A small indoor robot rests at the rear on one swivel castor that is taller than the space under its floor plate. This part carries the castor through a cut-out in that plate.

Datum: the swivel axis and the plate's top face; x across the robot, y to the rear.

- Castor: 60 x 60 mm plate, four holes 46 mm apart both ways for M5; its seat faces down, 60 mm above the datum face.
- The castor sweeps a radius of 70 mm; the cut-out is 72 mm to each side.
- Floor plate: M6 threads at x ±94, y ±20 mm.
- Bumper rails start at y +32 mm, beyond x ±75 mm.
- Load: 480 N upward from the wheels, whose axle trails the swivel axis by 26 mm in any direction.
- Dry indoor use, washed floors. Five a year.

The castor needs a seat 60 mm above the plate with free room below for a full turn. A strip bent into a hat does this in one piece: two feet, two legs and a level top, from four bends. At five a year, laser cutting and a press brake need no tooling.

I use 3 mm S235, zinc plated against wet floors. The legs' inner faces stand 74 mm out, 4 mm clear of the sweep. The strip is 62 mm wide, which covers the castor's plate and ends 1 mm before the bumper rails.

The worst load lies 26 mm to one side. Taking the top as a freely supported beam of 151 mm, the near leg carries 323 N. At the castor screws, 52.5 mm away, that gives 17 N m on a section of 51 x 3 mm between holes: 221 MPa, under the 235 MPa yield. The stiff legs bring the real stress lower.

The part in build123d (millimetres):

```python
"""Castor bridge."""

import math
from build123d import *

CLEAR = {3: 3.4, 4: 4.5, 5: 5.5, 6: 6.6, 8: 9}  # clearance holes, ISO 273
FLOOR_TOP = 36
CASTOR_Y, CASTOR_ROOM, BRIDGE_T, BRIDGE_L, BRIDGE_FOOT = 135, 72, 3, 62, 106
BRIDGE_SCREWS = [(94, CASTOR_Y + y) for y in (-20, 20)]
CASTOR_HX = 46


def both(points):
    """Points on the left side, then their mirror images."""
    return [(side * x, *rest) for side in (1, -1) for x, *rest in points]


def grid(across, along):
    return [(x * across / 2, y * along / 2) for x in (-1, 1) for y in (-1, 1)]


def strip(points, thick):
    """The section of a bent sheet about its middle line, with an inner radius of one thickness."""
    line = [Vector(*p) for p in points]
    ways = [(b - a).normalized() for a, b in zip(line, line[1:])]
    lefts = [Vector(-w.Y, w.X) * thick / 2 for w in ways]
    steps = [lefts[0], *((a + b) / (1 + u.dot(v)) for a, b, u, v in zip(lefts, lefts[1:], ways, ways[1:])), lefts[-1]]
    with BuildSketch() as section:
        Polygon(*[p - s for p, s in zip(line, steps)], *[p + s for p, s in zip(line, steps)][::-1], align=None)
        for corner, step, a, b in zip(line[1:], steps[1:], ways, ways[1:]):
            inward = step * math.copysign(1, a.cross(b).Z)
            fillet(section.vertices().sort_by_distance(corner + inward)[0], thick)
            fillet(section.vertices().sort_by_distance(corner - inward)[0], 2 * thick)
    return section.sketch


def holes(places, d):
    """A sketch of round holes."""
    with BuildSketch() as pattern:
        with Locations(*places):
            Circle(d / 2)
    return pattern.sketch


CASTOR_H = 96  # height from the floor to the face that seats on the product

leg, foot, top = CASTOR_ROOM + 2 + BRIDGE_T / 2, BRIDGE_T / 2, CASTOR_H - FLOOR_TOP + BRIDGE_T / 2
with BuildPart() as bridge:
    extrude(Plane.XZ * strip([(-BRIDGE_FOOT, foot), (-leg, foot), (-leg, top), (leg, top), (leg, foot), (BRIDGE_FOOT, foot)], BRIDGE_T), BRIDGE_L / 2, both=True)
    with BuildSketch():
        add(holes(grid(CASTOR_HX, CASTOR_HX), CLEAR[5]))
        add(holes(both([(x, y - CASTOR_Y) for x, y in BRIDGE_SCREWS]), CLEAR[6]))
    extrude(amount=CASTOR_H, mode=Mode.SUBTRACT)

result = bridge.part
```
